The top of a dispensing robot's base must be closed against glue drips while the table's supports pass through it; with x from the middle, y from the front wall and heights from the base's top edge, the room is x = ±185 between the side walls, ±184.7 between cheeks in front of y = 11, and back to a rear panel at y = 460, with a ledge 2 mm down from y = 0 to 14. The supports sweep x = ±35 from y = 39 to 421, wheels of 24 mm at y = 48.5 (adjustable by 1.5) and 413 rise 0.5 mm above the top, M3 screws come through the walls 9 mm down at y = 165 and 435 and through the rear panel at x = ±110, and posts with M4 threads stand 2 mm down at x = ±106, y = 165 and 295. It also holds two cover ends by M4 screws from below at x = ±25, y = 21 and 439, bears only a leaning hand, and is made 300 times a year.

This is a sheet-metal lid: 2 mm steel DC01, laser-cut, folded and powder-coated. At 2 mm it fills the step above the front ledge and ends level with the walls.

Flanges 15 mm deep run down both sides and the rear. They stiffen the sheet and give the wall screws something to hold, through 4.2 mm holes for pressed-in nuts. Those holes lie close to the bends, so they are drilled after folding. The deck is 369.4 mm wide, which leaves 0.3 mm a side for the coat. Lengthwise it is 459.4 mm, which leaves 0.6 mm. A deck that filled all 460 mm from the front wall to the rear panel would be about 0.16 mm too long with some 0.08 mm of paint at each end, and would hold the rear panel off the walls. The rear screws draw the deck to the panel, so the whole gap is at the front, where it lies over the ledge. The side flanges start at y = 16, and a flat tongue, 0.3 mm narrower a side, goes on between the cheeks to the front ledge.

The slot is 74 mm wide, 2 mm clear of the supports on each side. It runs from y = 34 to 426, because the wheels need that length: 1 mm remains at either end. The slot leaves two wide, soft strips, which the four posts hold up.

CAD program (FreeCAD, mm):

```python
"""Deck. z is measured up from the bench: the base's top edge, from which the brief takes its heights, is at z = 102."""

import math

import FreeCAD as App
import Part
from FreeCAD import Vector

BASE_HALF, BASE_REAR, BASE_TOP = 191, 460, 102
SIDE_WALL = 6
INNER = BASE_HALF - SIDE_WALL
COAT_PLAY = 0.3  # at each side of a powder-coated piece that goes between two others
NOSE_HALF = DECK_HALF = INNER - COAT_PLAY
GROOVE_Z = (63, 93)
DECK_T = 2
DECK_FLANGE = 15
DECK_FRONT = 2 * COAT_PLAY  # the play of both ends, since the rear screws draw the deck to the rear panel
DECK_SLOT, DECK_SLOT_Y = 37, (34, 426)
DECK_SCREW_Y, DECK_REAR_SCREW_X = (165, 435), (-110, 110)
DECK_POST_X, DECK_POST_Y = 106, (165, 295)  # four posts carry the deck beside its slot
UP, DOWN, LEFT, RIGHT = Vector(0, 0, 1), Vector(0, 0, -1), Vector(-1, 0, 0), Vector(1, 0, 0)
FORE, AFT = Vector(0, -1, 0), Vector(0, 1, 0)
CLEARANCE = {3: 3.4, 4: 4.5, 5: 5.5, 6: 6.6, 8: 9}


def pm(size):
    return (-size, size)


def grid(xs, ys, zs):
    many = lambda v: v if isinstance(v, (tuple, list)) else [v]
    return [Vector(x, y, z) for x in many(xs) for y in many(ys) for z in many(zs)]


def drill(table):
    """The cutters for a piece's table of holes."""
    return [Part.makeCylinder(d / 2, depth, point, way) for points, way, d, depth in table.values() for point in points]


def block(x, y, z):
    """A box between three pairs of limits."""
    return Part.makeBox(*(abs(b - a) for a, b in (x, y, z)), Vector(min(x), min(y), min(z)))


def fold(start, end, out, up, height, t, r=None):
    """A square bend and its flange. start to end is the sharp outer corner; the sheet arrives along out and leaves along up."""
    bend = t + (r or t)

    def at(u, v):
        return start + out * u + up * v

    def arc_middle(radius):
        return at(-bend + radius * math.sqrt(0.5), bend - radius * math.sqrt(0.5))

    section = Part.Wire([
        Part.Arc(at(-bend, 0), arc_middle(bend), at(0, bend)).toShape(),
        Part.LineSegment(at(0, bend), at(0, height)).toShape(),
        Part.LineSegment(at(0, height), at(-t, height)).toShape(),
        Part.LineSegment(at(-t, height), at(-t, bend)).toShape(),
        Part.Arc(at(-t, bend), arc_middle(bend - t), at(-bend, t)).toShape(),
        Part.LineSegment(at(-bend, t), at(-bend, 0)).toShape(),
    ])
    return Part.Face(section).extrude(end - start)


END_BLOCK_SCREW = (25, 21)
# points, way, diameter, depth
DECK_HOLES = {
    "left": (grid(-DECK_HALF, DECK_SCREW_Y, GROOVE_Z[1]), RIGHT, 4.2, DECK_T),
    "right": (grid(DECK_HALF, DECK_SCREW_Y, GROOVE_Z[1]), LEFT, 4.2, DECK_T),
    "rear": (grid(DECK_REAR_SCREW_X, BASE_REAR, GROOVE_Z[1]), FORE, 4.2, DECK_T),
    "block": (grid(pm(END_BLOCK_SCREW[0]), (END_BLOCK_SCREW[1], BASE_REAR - END_BLOCK_SCREW[1]), BASE_TOP - DECK_T), UP, CLEARANCE[4], DECK_T),
    "post": (grid(pm(DECK_POST_X), DECK_POST_Y, BASE_TOP), DOWN, CLEARANCE[4], DECK_T),
}

bend = 2 * DECK_T
deck = block(pm(DECK_HALF - bend), (DECK_FRONT, BASE_REAR - bend), (BASE_TOP - DECK_T, BASE_TOP))
pieces = []
for hand in pm(1):
    pieces.append(fold(Vector(hand * DECK_HALF, 16, BASE_TOP), Vector(hand * DECK_HALF, BASE_REAR - bend, BASE_TOP), Vector(hand, 0, 0), DOWN, DECK_FLANGE, DECK_T))
    pieces.append(block((hand * (DECK_HALF - bend), hand * (NOSE_HALF - COAT_PLAY)), (DECK_FRONT, 14), (BASE_TOP - DECK_T, BASE_TOP)))
pieces.append(fold(Vector(bend - DECK_HALF, BASE_REAR, BASE_TOP), Vector(DECK_HALF - bend, BASE_REAR, BASE_TOP), AFT, DOWN, DECK_FLANGE, DECK_T))
deck = deck.multiFuse(pieces).removeSplitter()

slot = block(pm(DECK_SLOT), DECK_SLOT_Y, (BASE_TOP - DECK_T, BASE_TOP))
slot = slot.makeFillet(2, [e for e in slot.Edges if e.BoundBox.ZLength > DECK_T / 2])
deck = deck.cut([slot] + drill(DECK_HOLES)).removeSplitter()

result = deck
Part.show(result)
```
